On the right of a tracked pool robot, one piece carries both wheels and the end of the scrubbing roller's shaft. Dimensions in mm: x outward from the robot's middle, (y, z) back from the front axle and up from the floor.
1. It fixes to the hull's wall, at x 138 for z 14 and leaning out 1°, with 4.2 × 19 screws driven from outside at (0, 93), (36, 33), (236, 55) and (277, 42). Each has a spot face in the wall, 8.9 across and 0.6 deep. From y 266 the wall curves in on a 28 radius, so the last spot face, to be 0.6 deep at its rear edge too, is 2.9 deep in the middle and has its floor at x 133.3.
2. Wheels turn at (0, 66) and (318, 39). Their hubs, bored 17.3, lie from x 167 to 192; a screw and washer hold each.
3. The front wheel is open inward at x 165.5, with gears inside 56 radius; keep debris out.
4. A flanged bush, 14 × 16 × 12, sits at (-25, 35), its flange at x 168.1. In it runs the roller gear's 13.9 shank, which takes the shaft's end and reaches in to x 132.5. The roller ends at x 132, and the hull is cut away within 37.5 of its axis.
5. Either axle may take 75 N at x 182.5.
6. It works in chlorinated water with grit. We need 20,000 a year.

Two axles and a bush seat must stay in line, so I mould them as one piece, in glass-filled PP for stiffness. The base is a 2.5 mm plate at x 155, with a skirt reaching in to x 140.4 that makes it a stiff tray.

A 19 mm screw with its head on the plate would barely touch the hull. The heads therefore sit at x 143.5, at the bottom of deep wells, on stems that bear on the wall.

The stub axles are 17 mm across and hollow, to keep the walls even. At the shoulder, 75 N on a 16 mm lever gives about 3 MPa. Each stub ends at x 192.4, so the washer clamps on the stub and leaves the hub 0.7 mm of end play.

A ring of 59 mm radius stands out to x 164 and covers the front wheel's open side with a 1.5 mm gap. The bush is gripped over 7 mm, behind a 0.5 mm lead-in.

The part in build123d (millimetres):

```python
"""Right side frame, lying down: x and y are the brief's y and z, z = 0 is the robot's middle, and the outside faces -z."""

import math
from functools import cache
from build123d import *

CUT = Mode.SUBTRACT
SIDES = (1, -1)  # left, right
WALL = 2.5
DRAFT = 1.0
BIG_PILOT, BIG_CLEAR, BIG_BOSS = 3.3, 4.6, 8.6  # 4.2 x 13 and 4.2 x 19
FRONT_AXLE, REAR_AXLE = (0, 66), (318, 39)
HUB_IN, HUB_OUT = 167, 192
JOURNAL_D = 17
MODULE = 1.5
RING_Z, PINION_Z, ROLLER_Z = 72, 18, 19
GEAR_IN = 169.5
BUSH_OD = 16
BUSH_GRIP = 7.5
DRIVE_AXLE = (MODULE * (RING_Z - PINION_Z) / 2, FRONT_AXLE[1])
ROLLER_HEIGHT = 35
ROLLER_AXLE = (-math.sqrt((MODULE * (RING_Z - ROLLER_Z) / 2) ** 2 - (FRONT_AXLE[1] - ROLLER_HEIGHT) ** 2), ROLLER_HEIGHT)
ROLLER_HUB_OUT = 132
FLOOR_Z = 14
CHASSIS_X, CHASSIS_REAR = 138, 294
CHASSIS_PLAN = [(0, -54, 300), (70, -49, 150), (CHASSIS_X, -32, 30), (CHASSIS_X, CHASSIS_REAR, 28)]
DIVERTER_Y, DIVERTER_Z, DIVERTER_BAR, DIVERTER_LAP = 235, 43, 10, 2.5  # the port low in the left wall, which steers and drains
PORT_W, PORT_H, PORT_BAR = 25, 17, 2  # each of its four windows
SKIRT_IN, PLATE_IN, GUARD_OUT = 140.4, 155, 164
PLATE_OUT = PLATE_IN + WALL
GUARD_R, TAIL_R, HOUSING_R = 59, 24, 16.5
FRAME_SCREWS = {side: [(0, 93), (36, 33), middle, (277, 42)] for side, middle in zip(SIDES, ((172, 62), (236, 55)))}  # driven from outside, in deep wells
FRAME_HEAD = 143.5
FRAME_WELL = 9.2
FRAME_PANEL, PANEL_SUNK = [(80, 69, 4), (286, 33, 4), (286, 58.5, 4), (80, 92, 4)], 2
FRAME_SWOOSH, SWOOSH_SUNK = [(75, 22, 2), (240, 22, 0.8), (150, 36, 150), (75, 36, 2)], 0.8
FRAME_POCKET = [(225, 49, 2), (259, 44, 8), (281, 55, 1), (225, 64.5, 2)]


def tan(degrees):
    return math.tan(math.radians(degrees))


def polar(radius, degrees, about=(0, 0)):
    return (about[0] + radius * math.cos(math.radians(degrees)), about[1] + radius * math.sin(math.radians(degrees)))


def bearing_of(point, about):
    return math.degrees(math.atan2(point[1] - about[1], point[0] - about[0]))


def oblong(width, length, radius=0, at=(0, 0)):
    return [(at[0] + i * width / 2, at[1] + j * length / 2, radius) for i, j in ((1, -1), (1, 1), (-1, 1), (-1, -1))]


def outline(corners, inset=0):
    """A face through corners (x, y, radius), moved in all round by inset."""
    points = [Vector(*c[:2]) for c in corners]
    hand = math.copysign(1, sum(a.cross(b).Z for a, b in zip(points, points[1:] + points[:1])))
    edges, ends = [], []
    for k, corner in enumerate(corners):
        come, go = (points[k] - points[k - 1]).normalized(), (points[(k + 1) % len(points)] - points[k]).normalized()
        turn = math.atan2(come.cross(go).Z, come.dot(go))
        left = Vector(0, 0, 1).cross(come + go).normalized()
        tip = points[k] + left * (hand * inset / math.cos(turn / 2))
        if len(corner) > 2 and corner[2]:
            radius = max(corner[2] - inset * math.copysign(1, hand * turn), 0.3)
            run, sag = radius * math.tan(abs(turn) / 2), radius * (1 / math.cos(turn / 2) - 1)
            ends.append((tip - come * run, tip + left * math.copysign(sag, turn), tip + go * run))
        else:
            ends.append((tip,))
    for this, following in zip(ends, ends[1:] + ends[:1]):
        edges += [Edge.make_three_point_arc(*this)] if len(this) > 1 else []
        edges.append(Edge.make_line(this[-1], following[0]))
    return Face(Wire(edges))


def wrap(circles, inset=0):
    """The face inside a band that is drawn anticlockwise round circles (x, y, radius)."""
    pairs = list(zip(circles, circles[1:] + circles[:1]))
    normals = [bearing_of(b, a) - math.degrees(math.acos((a[2] - b[2]) / math.dist(a[:2], b[:2]))) for a, b in pairs]
    edges = []
    for k, (a, b) in enumerate(pairs):
        start, sweep = normals[k - 1], (normals[k] - normals[k - 1]) % 360
        edges.append(Edge.make_three_point_arc(*(polar(a[2] - inset, start + sweep * f, a) for f in (0, 0.5, 1))))
        edges.append(Edge.make_line(polar(a[2] - inset, normals[k], a), polar(b[2] - inset, normals[k], b)))
    return Face(Wire(edges))


def prism(corners, start, end, draft=DRAFT, inset=0, shape=outline):
    """The outline at z = start, drawn to z = end, and narrowing that way by the draft."""
    body = Solid.extrude(Pos(0, 0, start) * shape(corners, inset), (0, 0, end - start))
    if not draft:
        return body
    walls = [f for f in body.faces() if abs(f.normal_at().Z) < 0.5]
    return body.draft(walls, Plane((0, 0, start), z_dir=(0, 0, end - start)), draft)


def section(*points):
    """A half section (radius, z), to be revolved about z."""
    return Plane.XZ * outline(points)


def boss(diameter, start, end, at=(0, 0), draft=0.6):
    """A round boss or core pin, of that diameter at z = start, narrowing toward z = end."""
    plane, length = Plane((*at[:2], start), x_dir=(1, 0, 0), z_dir=(0, 0, end - start)), abs(end - start)
    return Solid.make_cone(diameter / 2, diameter / 2 - length * tan(draft), length, plane) if draft else Solid.make_cylinder(diameter / 2, length, plane)


def hole(diameter, start, end, at=(0, 0)):
    return boss(diameter, start, end, at, 0)


def pilot(diameter, mouth, depth, at=(0, 0)):
    """The cored hole of a thread-forming screw; depth is negative if it runs down."""
    return boss(diameter + 0.1, mouth - math.copysign(0.5, depth), mouth + depth, at, 0.55)


def lead_in(diameter, mouth, way, at=(0, 0), size=0.5):
    """The chamfer at the mouth of a bore that runs along way (1 or -1)."""
    return boss(diameter + 2 * size + 0.2, mouth - 0.1 * way, mouth + (size + 0.1) * way, at, 45)


def chassis_side(z):
    """Where the chassis's side wall is, outside, at that height."""
    return CHASSIS_X + (z - FLOOR_Z) * tan(DRAFT)


def frame_seat(y, z):
    """The floor of the spot face that a side frame's stem stands in; the wall curves away at the rear corner."""
    radius = CHASSIS_PLAN[-1][2]
    past = max(y + BIG_BOSS / 2 - (CHASSIS_REAR - radius), 0)
    return chassis_side(z) - 0.6 - radius + math.sqrt(radius**2 - past**2)


DIVERTER_SIZE = (2 * (PORT_W + DIVERTER_LAP) + DIVERTER_BAR, 2 * (PORT_H + DIVERTER_LAP) + PORT_BAR)


def bush_seat(at, foot):
    return boss(BUSH_OD + 5, GEAR_IN - 1.4, foot, at, -0.6)


@cache
def side_frame(driven):
    """Drawn lying down: x and y are the robot's y and z, and z is the distance from its middle."""
    axles, mouth = (FRONT_AXLE, REAR_AXLE), GEAR_IN - 1.4
    skirt = [(*ROLLER_AXLE, 13), (*REAR_AXLE, TAIL_R - 1.5), (14, 72, 38)]
    bushes = [(ROLLER_AXLE, ROLLER_HUB_OUT + 2)] + [(DRIVE_AXLE, PLATE_IN)] * driven
    screws = FRAME_SCREWS[1 if driven else -1]
    with BuildPart() as frame:
        add(prism([(*FRONT_AXLE, GUARD_R - 0.5), (*REAR_AXLE, TAIL_R)], PLATE_IN, PLATE_OUT, shape=wrap))
        add(boss(2 * GUARD_R, PLATE_IN, GUARD_OUT, FRONT_AXLE, 1) - boss(2 * (GUARD_R - WALL), GUARD_OUT + 1, PLATE_OUT, FRONT_AXLE, 1))  # shuts the wheel's open side
        add(prism(skirt, PLATE_IN, SKIRT_IN, shape=wrap) - prism(skirt, PLATE_IN, SKIRT_IN - 1, -DRAFT, WALL, wrap))
        add(prism(FRAME_PANEL, PLATE_IN + 0.5, PLATE_IN - PANEL_SUNK, 20, -1.5))
        add([prism(FRAME_PANEL, PLATE_OUT + 0.5, PLATE_OUT - PANEL_SUNK, 20), prism(FRAME_SWOOSH, PLATE_OUT + 0.1, PLATE_OUT - SWOOSH_SUNK, 20)], mode=CUT)
        add([boss(FRAME_WELL + 4, FRAME_HEAD - WALL, PLATE_IN, at, -0.6) + boss(BIG_BOSS, frame_seat(*at), FRAME_HEAD, at, -0.6) for at in screws])
        if driven:  # the steering jet passes here
            add(prism(oblong(DIVERTER_SIZE[0] + 1, DIVERTER_SIZE[1] + 2, 4, (DIVERTER_Y, DIVERTER_Z)), PLATE_IN - PANEL_SUNK - 0.5, PLATE_OUT + 1, 0), mode=CUT)
        else:
            add(prism(FRAME_POCKET, PLATE_IN, FRAME_HEAD - WALL, DRAFT, -2))
            add(prism(FRAME_POCKET, PLATE_OUT + 1, FRAME_HEAD), mode=CUT)
        add([boss(FRAME_WELL, FRAME_HEAD, PLATE_OUT + 1, at, -0.6) + boss(BIG_CLEAR, FRAME_HEAD, frame_seat(*at) - 1, at, -0.55) for at in screws], mode=CUT)
        add(boss(2 * HOUSING_R, PLATE_IN, ROLLER_HUB_OUT + 0.6, ROLLER_AXLE, 1))
        add(boss(2 * (HOUSING_R - WALL), PLATE_OUT + 0.1, ROLLER_HUB_OUT + 0.6 + WALL, ROLLER_AXLE, 1), mode=CUT)
        for at, foot in bushes:
            add(bush_seat(at, foot))
            add([hole(BUSH_OD, mouth - BUSH_GRIP, mouth + 1, at), lead_in(BUSH_OD, mouth, -1, at), boss(BUSH_OD + 0.2, mouth - BUSH_GRIP, ROLLER_HUB_OUT - 1, at, -0.6)], mode=CUT)
        for at in axles:
            add(boss(JOURNAL_D + 4, HUB_IN - 0.3, PLATE_IN, at, -0.6) + boss(JOURNAL_D, HUB_IN - 1, HUB_OUT + 0.4, at, 0.5))
            core = [(0, PLATE_IN - 1), (8, PLATE_IN - 1), (7.8, HUB_IN - 3), (5.9, HUB_IN - 1), (5.7, HUB_OUT - 14), (0, HUB_OUT - 14)]
            add(Pos(*at) * Solid.revolve(section(*core), 360, Axis.Z), mode=CUT)
            add([pilot(BIG_PILOT, HUB_OUT + 0.4, -15, at), *[Pos(*at) * slot for slot in axle_slots()]], mode=CUT)
    return frame.part


def axle_slots():
    """The ring that cores out a stub axle's tip round its screw boss."""
    return [boss(12.4, HUB_OUT + 1, HUB_OUT - 11.5) - boss(7.8, HUB_OUT + 1, HUB_OUT - 12, draft=-0.6)]


with BuildPart() as frame:
    add(mirror(side_frame(False), Plane.XY, mode=Mode.PRIVATE))

result = frame.part
```
